- The moving frame of a robot's pipette: it joins guide, lifting screw, piston motor and cylinder block.
- Datum: pipette axis; z 0 at the cylinder block's underside.
- Guide carriage: face at x 37.5, M3 threads 3 mm deep at y ±7.5, z 41 and 57.
- Cylinder block: 30 mm wide, face at x 32, z 0 to 32, M3 threads at y ±10, z 16.
- Lifting nut: axis x 25, flange seated at z 77, boss 10.2 mm across and 10 mm long below it, screws M3 at y ±8.
- Piston motor: axis x -11, seated at z 77, 28 mm square, spigot 22 x 2 mm, M2.5 threads on a 23 mm square. A 3 mm guide pin hangs at x -19. The piston's nut stops upward at z 69.
- A circuit board needs an M3 thread facing forward at x 7, z 73.
- Loads: 82 N up at the tip if the lift stalls; 94 N up at the piston motor if that stalls. In measuring, a spring's force there varies by up to 5 N; the 4 mm piston must hold 0.1 µL.
- 300 a year.

The motor must sit square above the cylinder, and both must hang from one guide. An L in one piece does this without a joint between them. It is milled from 6061 aluminium, 30 mm wide, and anodised.

The wall is 5.5 mm thick, so an M3 x 8 screw enters the carriage by 2.5 of its 3 mm.

The shelf is 8 mm thick for stiffness. Its weakest section runs through the lifting nut's holes, where 13.5 mm of width remains. Were it that narrow throughout, the spring's 5 N variation, 43 mm out from the wall, would bend it 5 x 43³ / (3 x 69,000 x 576) = 0.003 mm. On a 4 mm piston that is 0.04 µL. A stalled piston motor gives 94 x 36 / (13.5 x 8² / 6) = 24 MPa at those holes.

A 22.05 mm recess centres the piston motor. The guide pin is pressed into the floor of that recess, so screw and pin are placed from one seat. The shelf's flat underside stops the piston's nut. A 4.5 mm radius joins shelf and wall.

The part in build123d (millimetres):

```python
"""Z slide. The origin lies on the pipette's axis, 244 mm below the cylinder block's underside."""

import math
from collections import namedtuple
from build123d import *

UP, DOWN, LEFT, RIGHT, FRONT, BACK = (0, 0, 1), (0, 0, -1), (-1, 0, 0), (1, 0, 0), (0, -1, 0), (0, 1, 0)
BOTH = (-1, 1)
CUT = Mode.SUBTRACT
STANDING = (Align.CENTER, Align.CENTER, Align.MIN)
DEPTH = 630
HEIGHT = 450
FLOOR_Z = (43, 46)
LEDGE_Z = 88
DECK_Z = 96
WALL_Y = 418
FRAME_HALF = 249
SHEET = 1.5
PILLAR_X = 236
PILLARS = [(s * PILLAR_X, y) for s in BOTH for y in (83, 245, 407, 605)] + [(x, 56) for x in (-141, 0, 141)]
CHEEK_LUGS = (120, 520)
BEZEL_LUGS = [(s * 150, 20) for s in BOTH]
CHEEK_BOSSES = [(450, 285), (450, 345)]
OPENING_HALF = 224
SILL_Z = 121
UPRIGHT_X = (OPENING_HALF + FRAME_HALF) / 2
X_BEAM_Y = (480, 490)
SBS = (127.76, 85.48)
NEST = (128.4, 86.2)
NEST_PITCH = 97.5
RAIL_Y0 = 107
RAIL_H = 10
SPINE_HALF = 5
SIDE_RAIL_W = 13
NEST_YS = [RAIL_Y0 + (k + 0.5) * NEST_PITCH for k in range(3)]
TAB_YS = [RAIL_Y0 + k * NEST_PITCH for k in range(4)]
WARE_X, SIDE_RAIL_X = SPINE_HALF + SBS[0] / 2, SPINE_HALF + NEST[0]
WARE_YS = [y - (NEST[1] - SBS[1]) / 2 for y in NEST_YS]  # two clips press the ware against the middle rail and the front tabs
CLIP_PAD = (31, 37)
CLIP_POCKET = 4.25
CLIP_Z = 3.5
CLIP_HOLE = 4
CLIP_RISE = CLIP_POCKET + NEST[0] - SBS[0]
POST, POST_PITCH = (17, 6.5), 11
Guide = namedtuple("Guide", "length width rail_h pitch hole head sink height gap block_w block_l along across thread deep")
X_GUIDE = Guide(444, 20, 17.5, 60, 6, 9.5, 8.5, 30, 4.6, 44, 92.2, 50, 32, 5, 6)
Y_GUIDE = Guide(340, 15, 10, 40, 3.5, 6, 4.5, 16, 4, 32, 58.8, 25, 25, 3, 4)
Z_GUIDE = Guide(118, 9, 6.5, 20, 3.5, 6, 3.5, 10, 2, 20, 39.9, 16, 15, 3, 3)
Motor = namedtuple("Motor", "side length pitch thread deep shaft reach pilot")
X_MOTOR, Y_MOTOR = Motor(56.4, 56, 47.14, 5.1, 5, 6.35, 21, 38.1), Motor(42.3, 34, 31, 3, 4.5, 5, 24, 22)  # NEMA 23, NEMA 17
Z_MOTOR, PUMP_MOTOR = Motor(42.3, 34, 31, 3, 4.5, 8, 100, 22), Motor(28, 32, 23, 2.5, 2.5, 5, 43, 22)  # NEMA 17, NEMA 11
Y_TRAVEL = (-264, 1)
Z_TRAVEL = (-72, 2.5)
BELT_PITCH = 2
X_TEETH = 50
Y_TEETH = 20
X_PULLEYS, X_BELT_Y, X_BELT_Z, X_RAIL_Z = (-202, 188), 468.5, 154, 197
Y_PULLEYS, Y_BELT_X, Y_BELT_Z, Y_RAIL_Z = (76, 520), -5.4, 234, 198
X_PITCH_R, Y_PITCH_R = [teeth * BELT_PITCH / math.tau for teeth in (X_TEETH, Y_TEETH)]
JAW_TOP = 0.2
JAW_SCREW_Z = -5
CAP_SCREW_Y = 7.2
CAP_T = 2
IDLER_PLATE_AT, IDLER_PITCH = (192, 150), 50
IDLER_PLATE_T = 5
ARM_X = -100.5
ARM_T = 25
ARM_Z = (177, 254)
WEB = 6
ARM_COVER_X = (-13.5, ARM_T + SHEET)
X_PLATE_Y, X_BLOCK_X = (440, 450), -33
LOOP_Y = 560
SADDLE_H = 13
SADDLE_PITCH = 20
ARM_SADDLE = (212, 210)
TIP_X, TIP_Y = -170, 383
PLATE_X = (47.5, 53.5)
PLATE_Z = (178, 330)
BRACKET_T = 6
HEAD_X = (-30, 116)
HEAD_Y = (-38, 29)
HEAD_SCREW_Z = 287
SLIDE_X, SLIDE_HALF, SLIDE_WALL, SHELF_Z, INSULATOR_Z, Z_BLOCK_Z, Z_RAIL_Z = (-25, 37.5), 15, 5.5, (313, 321), (244, 266), 293, 258
Z_SCREW_X = 25
PUMP_X = -11
GUIDE_PIN_X = -19
FLANGE_T = 6
GLAND_T = 2.2
CARRIER_H = 12
HEEL_TOP = 276
FLANGE_Z, CARRIER_Z = INSULATOR_Z[1] + FLANGE_T, SHELF_Z[0] - CARRIER_H
BRIDGE_X, BRIDGE_Y, BRIDGE_Z = 96, (-24, -9), 293
LEVEL_AT = (3, 283)
LEVEL_HOLES = [(-23, -34), (17, -34), (4, 34)]
SPACER = 8
HOOD_BAR_Z = 438
PIVOT = Vector(0, 422, 443)
OPEN_ANGLE = 90
HINGE_X = 201
LEAF_T = 3
LEAF_Y = (374, 406)
LEAF_Z = HOOD_BAR_Z - LEAF_T
BRACKET_X = 155.5
UV_Y = 250
UV_HALF = 144.2
HOOD = Pos(PIVOT) * Rot(X=-OPEN_ANGLE) * Pos(-PIVOT)
STRUT_X = 247
STRUT_FOOT = Vector(0, 408, 380)
STRUT_L = 365
STRUT_SLOPE = 43
STUD_RISE = 7
STRUT_WAY = Vector(0, -1, 0).rotate(Axis.X, -STRUT_SLOPE)
STRUT_HEAD = STRUT_FOOT + STRUT_WAY * STRUT_L
DISC_AT = (HOOD.inverse() * Pos(STRUT_HEAD)).position
DISC_HOLES = [Vector(24, 0).rotate(Axis.Z, a) for a in (90, 210, 330)]
MAIN_AT = (-110, 340)
STANDOFF = 10
MAIN_HOLES = [(x, s * 50) for x in (-80, 0, 80) for s in BOTH]
SUPPLY_AT = (110, 170)
FAN_AT = (90, 375)
BALLAST_AT = (-60, 200)
RING_T, TOOTHED_T = 0.8, {3: 0.4, 4: 0.5}  # ring terminals, and the serrated washers that bite through paint and anodising
FAN_HOLES = [(s * 29, s * 29) for s in BOTH]
DUCT = 110
LOOP_CLIP = (4.2, 1)
CLIP_REACH = 9
LOOP_CLIPS = [Pos(x, LOOP_Y - CLIP_REACH, z) for x, z in ((WEB / 2, ARM_Z[1]), (20, DECK_Z))]


def grid(a, b, du, dv):
    """The corners of a hole pattern du x dv about (a, b)."""
    return [(a + s * du / 2, b + t * dv / 2) for s in BOTH for t in BOTH]


def rail_holes(guide, middle):
    count = int((guide.length - 10) // guide.pitch) + 1
    return [middle + (k - (count - 1) / 2) * guide.pitch for k in range(count)]


Y_STOP = TIP_Y + Y_TRAVEL[0] - Y_GUIDE.block_l / 2
Y_RAIL_Y = Y_STOP + Y_GUIDE.length / 2
X_RUN_Z, Y_RUN_Z = X_BELT_Z + X_PITCH_R, Y_BELT_Z + Y_PITCH_R
Y_RUN_X = ARM_X + Y_BELT_X - TIP_X
PLATE_MID, SLIDE_FACE = sum(PLATE_X) / 2, SLIDE_X[1] - SLIDE_WALL
REAR_CLIPS = [Pos(s * WARE_X + sum(CLIP_PAD) / 2, y + SBS[1] / 2 + CLIP_RISE, DECK_Z + CLIP_Z) * Rot(Z=180) for s in BOTH for y in WARE_YS]
POSTS = [place * Pos(CLIP_HOLE, -POST[1] / 2, -CLIP_Z) for place in REAR_CLIPS]
CAP, BUTTON, SUNK = "ISO4762", "ISO7380", "ISO10642"
PITCH = {2.5: 0.45, 3: 0.5, 4: 0.7, 5: 0.8}
CLEARANCE = {2.5: 2.9, 3: 3.4, 4: 4.5, 5: 5.5}
CAP_HEAD = {2.5: 4.5, 3: 5.5, 4: 7, 5: 8.5}
Screws = namedtuple("Screws", "kind d length way seats")
SCREWS = {
    "Deck screw": Screws(SUNK, 3, 16, UP, [(x, y, DECK_Z) for x, y in PILLARS]),
    "Floor screw": Screws(BUTTON, 3, 10, DOWN, [(x, y, FLOOR_Z[0]) for x, y in PILLARS]),
    "Shell screw": Screws(BUTTON, 4, 10, DOWN, [(x, y, FLOOR_Z[0]) for x, y in BEZEL_LUGS + [(s * PILLAR_X, y) for s in BOTH for y in CHEEK_LUGS]]),
    "Sill screw": Screws(CAP, 5, 25, UP, [(x, y, SILL_Z - 7.5) for x, y in ((-150, 468), (0, 434), (150, 468))]),
    "Upright screw": Screws(CAP, 5, 25, DOWN, [(x, y, DECK_Z + 10) for x, y in grid(0, 446, 2 * UPRIGHT_X, 32)]),
    "Beam screw": Screws(CAP, 5, 20, BACK, [(x, X_BEAM_Y[1], z) for x, z in grid(0, 170, 2 * UPRIGHT_X, 64) + [(x, 108.5) for x in (-120, 0, 120)]]),
    "Hinge bar screw": Screws(CAP, 5, 25, RIGHT, [(FRAME_HALF - 5, y, 427) for y in (429, 446)]),
    "Lug screw": Screws(CAP, 5, 16, LEFT, [(OPENING_HALF, y, STRUT_FOOT.Z) for y in (436, 462)]),
    "Cheek screw": Screws(CAP, 5, 25, LEFT, [(OPENING_HALF + 10, y, z) for y, z in CHEEK_BOSSES]),
    "Wall screw": Screws(BUTTON, 3, 8, FRONT, [(x, WALL_Y - TOOTHED_T[3], z) for x, z in grid(0, 362.5, 2 * UPRIGHT_X + 2, 91)]),
    "Top screw": Screws(BUTTON, 3, 8, UP, [(x, y, HEIGHT + TOOTHED_T[3]) for x, y in grid(0, 507, 330, 150)]),
    "Back screw": Screws(BUTTON, 3, 10, BACK, [(x, DEPTH, LEDGE_Z + 4) for x in (-200, 0, 200)]),
    "Rail screw": Screws(SUNK, 3, 16, UP, [(s * (SIDE_RAIL_X + SIDE_RAIL_W / 2), y, DECK_Z + RAIL_H) for s in (-1, 0, 1) for y in TAB_YS]),
    "Post screw": Screws(CAP, 3, 14, DOWN, [(post.position.X + s * POST_PITCH / 2, post.position.Y, LEDGE_Z) for post in POSTS for s in BOTH]),
    "Deck clip screw": Screws(BUTTON, 3, 8, UP, [LOOP_CLIPS[1].position + (0, 0, 2 * LOOP_CLIP[1])]),
    "Deck earth screw": Screws(CAP, 4, 8, UP, [(200, 560, DECK_Z + TOOTHED_T[4] + RING_T)]),
    "Frame earth screw": Screws(CAP, 4, 20, BACK, [(UPRIGHT_X, X_BEAM_Y[1] + TOOTHED_T[4] + RING_T, 185)]),
    "X rail screw": Screws(CAP, 5, 16, FRONT, [(x, X_BEAM_Y[0] - X_GUIDE.rail_h + X_GUIDE.sink, X_RAIL_Z) for x in rail_holes(X_GUIDE, 0)]),
    "X motor screw": Screws(CAP, 4, 12, BACK, [(x, X_BEAM_Y[1] + X_MOTOR.deep, z) for x, z in grid(X_PULLEYS[0], X_BELT_Z, X_MOTOR.pitch, X_MOTOR.pitch)]),
    "Idler plate screw": Screws(CAP, 4, 12, BACK, [(x, X_BEAM_Y[1] + IDLER_PLATE_T, z) for x, z in grid(*IDLER_PLATE_AT, IDLER_PITCH, IDLER_PITCH)]),
    "Supply screw": Screws(BUTTON, 3, 6, BACK, [(x, DEPTH, z) for x, z in grid(*SUPPLY_AT, 77, 105)]),
    "Ballast screw": Screws(BUTTON, 3, 6, BACK, [(BALLAST_AT[0] + s * 40, DEPTH, BALLAST_AT[1]) for s in BOTH]),
    "Fan screw": Screws(CAP, 4, 40, BACK, [(FAN_AT[0] + x, DEPTH, FAN_AT[1] + z) for x, z in FAN_HOLES]),
    "Duct screw": Screws(BUTTON, 4, 8, BACK, [(x, DEPTH, z) for x, z in grid(*FAN_AT, DUCT + 16, 88)]),
    "Guard screw": Screws(BUTTON, 4, 8, BACK, [(x, DEPTH, z) for x, z in ((112, 299), (220, 228), (220, 364))]),
    "Board screw": Screws(BUTTON, 3, 6, FRONT, [(MAIN_AT[0] + x, DEPTH - STANDOFF - 1.6, MAIN_AT[1] + z) for x, z in MAIN_HOLES]),
    # on the arm
    "X block screw": Screws(CAP, 5, 10, FRONT, [(x, X_PLATE_Y[1] - 5, z) for x, z in grid(X_BLOCK_X, X_RAIL_Z, X_GUIDE.along, X_GUIDE.across)]),
    "Arm screw": Screws(CAP, 5, 16, BACK, [(ARM_T / 2, X_PLATE_Y[1] - 5.5, z) for z in (185, 212)]),
    "X jaw screw": Screws(CAP, 3, 16, FRONT, [(X_BLOCK_X + s * 7.5, X_PLATE_Y[0], X_RUN_Z + JAW_SCREW_Z) for s in BOTH]),
    "X clamp screw": Screws(BUTTON, 3, 8, UP, [(X_BLOCK_X + s * 3.2, X_BELT_Y - CAP_SCREW_Y, X_RUN_Z + JAW_TOP + CAP_T) for s in BOTH]),
    "Y rail screw": Screws(CAP, 3, 12, LEFT, [(Y_GUIDE.sink - Y_GUIDE.rail_h, y, Y_RAIL_Z) for y in rail_holes(Y_GUIDE, Y_RAIL_Y)]),
    "Y motor screw": Screws(CAP, 3, 10, LEFT, [(0, y, z) for y, z in grid(Y_PULLEYS[1], Y_BELT_Z, Y_MOTOR.pitch, Y_MOTOR.pitch)]),
    "Y stop screw": Screws(CAP, 5, 10, LEFT, [(0, TIP_Y + Y_TRAVEL[1] + (Y_GUIDE.block_l + CAP_HEAD[5]) / 2, 185)]),
    "End cap screw": Screws(CAP, 3, 12, LEFT, [(-6, 76, Y_RAIL_Z + s * 10) for s in BOTH]),
    "Arm cover screw": Screws(BUTTON, 4, 8, RIGHT, [(ARM_COVER_X[1], y, 197) for y in (88, 148, 390)]),
    "Arm saddle screw": Screws(CAP, 3, 20, RIGHT, [(ARM_COVER_X[1] + SADDLE_H, ARM_SADDLE[0], ARM_SADDLE[1] + s * SADDLE_PITCH / 2) for s in BOTH]),
    "Cable clip screw": Screws(BUTTON, 3, 8, UP, [LOOP_CLIPS[0].position + (0, 0, 2 * LOOP_CLIP[1])]),
    # on the head
    "Y block screw": Screws(CAP, 3, 6, LEFT, [(PLATE_X[0] + 3.2, y, z) for y, z in grid(0, Y_RAIL_Z, Y_GUIDE.along, Y_GUIDE.across)]),
    "Y jaw screw": Screws(CAP, 3, 8, LEFT, [(PLATE_X[0] + 3.2, s * 7.5, Y_RUN_Z + JAW_SCREW_Z) for s in BOTH]),
    "Y clamp screw": Screws(BUTTON, 3, 8, UP, [(Y_RUN_X - CAP_SCREW_Y, s * 3.2, Y_RUN_Z + JAW_TOP + CAP_T) for s in BOTH]),
    "Z rail screw": Screws(CAP, 3, 8, LEFT, [(PLATE_X[0] - Z_GUIDE.rail_h + Z_GUIDE.sink, 0, z) for z in rail_holes(Z_GUIDE, Z_RAIL_Z)]),
    "Z stop screw": Screws(CAP, 3, 5, LEFT, [(PLATE_X[0], 8, Z_BLOCK_Z + Z_TRAVEL[0] - (Z_GUIDE.block_l + CAP_HEAD[3]) / 2)]),
    "Z block screw": Screws(CAP, 3, 8, LEFT, [(SLIDE_FACE, y, z) for y, z in grid(0, Z_BLOCK_Z, Z_GUIDE.across, Z_GUIDE.along)]),
    "Bracket screw": Screws(CAP, 3, 12, UP, [(PLATE_MID, s * 12, PLATE_Z[1] + BRACKET_T) for s in BOTH]),
    "Z motor screw": Screws(CAP, 3, 10, DOWN, [(x, y, PLATE_Z[1]) for x, y in grid(Z_SCREW_X, 0, Z_MOTOR.pitch, Z_MOTOR.pitch)]),
    "Z nut screw": Screws(CAP, 3, 10, UP, [(Z_SCREW_X, s * 8, SHELF_Z[1] + 3.5) for s in BOTH]),
    "Pump motor screw": Screws(CAP, 2.5, 10, DOWN, [(x, y, SHELF_Z[0]) for x, y in grid(PUMP_X, 0, PUMP_MOTOR.pitch, PUMP_MOTOR.pitch)]),
    "Insulator screw": Screws(CAP, 3, 16, RIGHT, [(SLIDE_X[1], s * 10, (INSULATOR_Z[0] + HEEL_TOP) / 2) for s in BOTH]),
    "Gland screw": Screws(CAP, 3, 16, UP, [(0, s * 7, FLANGE_Z + GLAND_T + RING_T) for s in BOTH]),
    "Level board screw": Screws(CAP, 3, 16, FRONT, [(LEVEL_AT[0] + x, -SLIDE_HALF - SPACER - 1.6, LEVEL_AT[1] + z) for x, z in LEVEL_HOLES]),
    "Bridge screw": Screws(CAP, 3, 12, LEFT, [(PLATE_X[0], -14, BRIDGE_Z + s * 8) for s in BOTH]),
    "Head saddle screw": Screws(CAP, 3, 20, RIGHT, [(BRIDGE_X + SADDLE_H, sum(BRIDGE_Y) / 2, BRIDGE_Z + s * SADDLE_PITCH / 2) for s in BOTH]),
    "Head front screw": Screws(BUTTON, 3, 8, FRONT, [(PLATE_MID, HEAD_Y[0], HEAD_SCREW_Z)]),
    "Head side screw": Screws(BUTTON, 3, 8, LEFT, [(HEAD_X[0], 22, PLATE_Z[1] + BRACKET_T / 2)]),
    # on the hood
    "Hinge screw": Screws(CAP, 4, 10, DOWN, [(x, y, LEAF_Z - 0.8) for s in BOTH for x, y in grid(s * HINGE_X, sum(LEAF_Y) / 2, 22, 19)]),
    "Lamp bracket screw": Screws(CAP, 4, 10, DOWN, [(x, y, LEAF_Z - 0.8) for s in BOTH for x, y in grid(s * BRACKET_X, sum(LEAF_Y) / 2, 36, 19)]),
    "Tray screw": Screws(BUTTON, 3, 6, DOWN, [(x, y, LEAF_Z - SHEET) for x, y in grid(0, UV_Y, 346, 24)]),
    "Lampholder screw": Screws(BUTTON, 3, 10, UP, [(s * (UV_HALF + 5), UV_Y, HOOD_BAR_Z) for s in BOTH]),
    "Disc screw": Screws(BUTTON, 4, 12, LEFT, [(STRUT_X + STUD_RISE, DISC_AT.Y + p.X, DISC_AT.Z + p.Y) for p in DISC_HOLES]),
}
MIRRORED = ("Hinge bar screw", "Lug screw", "Cheek screw", "Disc screw")  # listed for the right side, fitted on both


def facing(at, way, x=None):
    """A place whose z axis points along way."""
    return Location(Plane(at, x_dir=x, z_dir=way))


def seats(name):
    row = SCREWS[name]
    return [facing((s * x, y, z), (s * row.way[0], *row.way[1:])) for s in (BOTH if name in MIRRORED else [1]) for x, y, z in row.seats]


def rod(d, z0, z1, mode=Mode.ADD):
    with Locations((0, 0, z0)):
        Cylinder(d / 2, z1 - z0, align=STANDING, mode=mode)


def outline(*corners, mode=Mode.ADD):
    """A polygon in the open sketch; a third number rounds that corner."""
    with BuildSketch(mode=Mode.PRIVATE) as shape:
        Polygon(*[c[:2] for c in corners], align=None)
        for u, v, radius in [c for c in corners if len(c) == 3]:
            fillet(shape.vertices().sort_by_distance((u, v, 0))[0], radius)
    add(shape.sketch, mode=mode)


def thread_hole(d, depth):
    rod(d, -depth, 0, CUT)
    rod(d - PITCH[d], -depth - 2 * PITCH[d], 0, CUT)


def tapped(*names, through=False):
    for name in names:
        row = SCREWS[name]
        with Locations(*seats(name)):
            thread_hole(row.d, row.length + (8 if through else 2 * PITCH[row.d]))


def clearance(*names, counterbore=False):
    for name in names:
        row = SCREWS[name]
        with Locations(*seats(name)):
            rod(CLEARANCE[row.d], -row.length, 0, CUT)
            if counterbore:
                rod(CAP_HEAD[row.d] + 1, 0, 12, CUT)
            if row.kind == SUNK:
                CounterSinkHole(CLEARANCE[row.d] / 2, 1.15 * row.d, row.d, 90)


with BuildPart() as slide:
    with BuildSketch(Plane.XZ):
        outline((SLIDE_FACE, INSULATOR_Z[0]), (SLIDE_X[1], INSULATOR_Z[0]), (SLIDE_X[1], SHELF_Z[1]), (SLIDE_X[0], SHELF_Z[1]), (SLIDE_X[0], SHELF_Z[0]), (SLIDE_FACE, SHELF_Z[0], 4.5))
    extrude(amount=SLIDE_HALF, both=True)
    with Locations((Z_SCREW_X, 0)):
        rod(10.5, CARRIER_Z, SHELF_Z[1], CUT)
    with Locations((PUMP_X, 0, SHELF_Z[1])):
        CounterBoreHole(3.25, (PUMP_MOTOR.pilot + 0.05) / 2, 2.2)
    with Locations((GUIDE_PIN_X, 0)):
        rod(3, *SHELF_Z, CUT)
    clearance("Z block screw", "Pump motor screw", "Insulator screw")
    tapped("Z nut screw", through=True)
    tapped("Level board screw")

result = slide.part
```
